Six cables rise through the middle of a robot's swivel joint, which is full of grease. This part keeps grease and cables apart. It is fixed to the base while the turret turns round it by ±180° at up to 95 deg/s. Heights are from the underside of the base's roof, where it is fixed.

- Roof: an 80 mm bore, an O-ring groove round it out to 87 mm, and four M6 threads on a 97 mm circle.
- Above the roof it passes a turning gear with an 86 mm bore.
- Lip seal of the turret: for an 80 mm shaft, from 193 to 203 mm.
- The cables form a bundle 56 mm across. A rubber grip, 69.6 mm outside, is pressed in from below to hold them.
- It carries no load but the cables' pull. 200 are needed a year.

The sleeve goes in from below, so it is a tube with one flange at its foot. Its outside is 79.9 mm: it slides through the roof, serves as the seal's running surface and clears the turning gear by 3 mm. It stands 210 mm high, 7 mm past the seal.

The bore is 68 mm. That gives the bundle 6 mm all round, squeezes the rubber grip by 1.6 mm and leaves a 6 mm wall, ample for a part that bears almost nothing.

The flange is 112 mm across and 8 mm thick. Its screw holes begin 45.2 mm from the axis and the O-ring's groove ends at 43.5 mm, so the ring seals inside the screws.

At 95 deg/s the seal rubs at only 0.07 m/s, so plain S235 will do without hardening. But turning leaves a fine spiral, which wears the lip and can carry grease past it, so from 190 mm up to the top the outside is plunge-ground to Ra 0.2 to 0.8 µm after turning. The part is turned from hollow bar, which saves boring out a solid one, and its edges are chamfered 1.5 mm to spare the seal's lip and the cables.

The part in CadQuery (millimetres):

```python
"""Cable sleeve."""

import cadquery as cq

PILOT_PLAY = 0.1
CLEARANCE = {3: 3.4, 4: 4.5, 6: 6.6, 8: 9, 10: 11, 12: 13.5, 16: 17.5, 20: 22}
SLEEVE_SEAL = (80, 100, 10)
SLEEVE_FLANGE, SLEEVE_BORE, SLEEVE_LENGTH = 112, 68, 210

# Flange and sleeve
body = (
    cq.Workplane("XY", origin=(0, 0, -8))
    .circle(SLEEVE_FLANGE / 2)
    .extrude(8)
    .edges("%CIRCLE")
    .chamfer(1.5)
    .faces(">Z")
    .workplane(origin=(0, 0, 0))
    .circle((SLEEVE_SEAL[0] - PILOT_PLAY) / 2)
    .extrude(SLEEVE_LENGTH)
    .faces(">Z")
    .edges()
    .chamfer(1.5)
)

# Bore, chamfered at both ends
body = (
    body.faces(">Z")
    .workplane(origin=(0, 0, 0))
    .hole(SLEEVE_BORE)
    .edges(cq.selectors.RadiusNthSelector(0))
    .chamfer(1.5)
)

# Screw holes in the flange
result = (
    body.faces("<Z")
    .workplane(origin=(0, 0, 0))
    .polarArray(97 / 2, 45, 360, 4)
    .hole(CLEARANCE[6])
)
```
